Between a 1.3 kg battery and the laminate shelf it is strapped to, we need a cushion that also stops the pack from creeping. The pack's base is 50 x 165 mm; the shelf is 70 x 160 mm.

From the shelf's centre, with x across and y along the pack, button-head M3 screws stand 1.7 mm proud and 5.7 mm wide at (9.5, ±42) and (-11.5, ±50). The shelf has 7 mm key holes at x = -16.5 and 10.5, each at y = 0 and ±15.5, and at (-12.3, ±68.2). These must stay usable with the cushion in place. Two 25 mm straps run across under the shelf, centred on y = ±25. A power plug lies on the shelf beyond x = 25 on one side of the aircraft, and beyond x = -25 on the other, where the shelf is turned half round.

Crews swap packs several times a day, in the dry. Two per aircraft, 200 a year.

The screw heads decide the thickness. They stand 1.7 mm proud, and a strapped pack must never press on them, so I use 6 mm foam, which leaves over 4 mm to squeeze. It must be a firm foam: two straps pulled to some 50 N each press the pack down with up to 200 N, which is about 31 kPa on 6,400 mm² of foam. Closed-cell rubber sponge that needs at least 35 kPa to squeeze by a quarter gives way by less than 1.5 mm. Soft upholstery foam could let the pack down onto the heads.

The pad is 46 x 152 mm with 5 mm corners. That supports most of the pack, stays on the shelf all round and ends 2 mm short of the power plug. Twelve 7 mm holes go through it: four round the screw heads, and eight that continue the shelf's key holes. With the pack off and the straps drawn out, since they cover four of the key holes from below, every screw and bolt can be reached without peeling the pad.

It is cut from self-adhesive foam sheet. The sticky back keeps it on the shelf through daily pack changes, and the foam's grip under strap tension keeps the pack from creeping.

The part in FreeCAD (millimetres):

```python
"""Battery pad."""

import math
import FreeCAD as App
import Part
from FreeCAD import Vector

MEMBER_AT, TRAY_MEMBER_AT = (42, 112), (91, 50)
BOTTOM_CORNER = 5
CLAMP_BOLT = 15.5
ROOT_CLAMP_R = 112
STUB_CLAMP_X = (86, 113)
TRAY_X = 102.5
PAD, PAD_HOLE = (46, 152, 6), 7


def mirrored(points):
    """The points in all four quadrants."""
    return sorted({(sx * x, sy * y) for x, y in points for sx in (1, -1) for sy in (1, -1)})


def on_arm(r, across):
    """Plan place of a point beside the front right arm."""
    return (r - across) * math.sqrt(0.5), (r + across) * math.sqrt(0.5)


TRAY_BOLT = on_arm(ROOT_CLAMP_R, -CLAMP_BOLT)
COLLAR_HOLES = (CLAMP_BOLT, 0, -CLAMP_BOLT)  # along the shelf
STUB_BOLTS = [(x, y) for x in STUB_CLAMP_X for y in COLLAR_HOLES]
TRAY_MEMBERS = [MEMBER_AT[::-1], TRAY_MEMBER_AT]
TRAY_HOLES = [(x - TRAY_X, s * y) for x, y in TRAY_MEMBERS for s in (1, -1)]
KEY_HOLES = [(x - TRAY_X, y) for x, y in STUB_BOLTS + mirrored([TRAY_BOLT]) if x > 0]  # a key reaches the bolts under the tray

pad = Part.makeBox(*PAD, Vector(-PAD[0] / 2, -PAD[1] / 2, 0))
corners = [e for e in pad.Edges if abs(e.CenterOfMass.z - PAD[2] / 2) < 1e-6]
pad = pad.makeFillet(BOTTOM_CORNER, corners)
pad = pad.cut([Part.makeCylinder(PAD_HOLE / 2, PAD[2] + 2, Vector(x, y, -1)) for x, y in TRAY_HOLES + KEY_HOLES])

result = pad
Part.show(result)
```
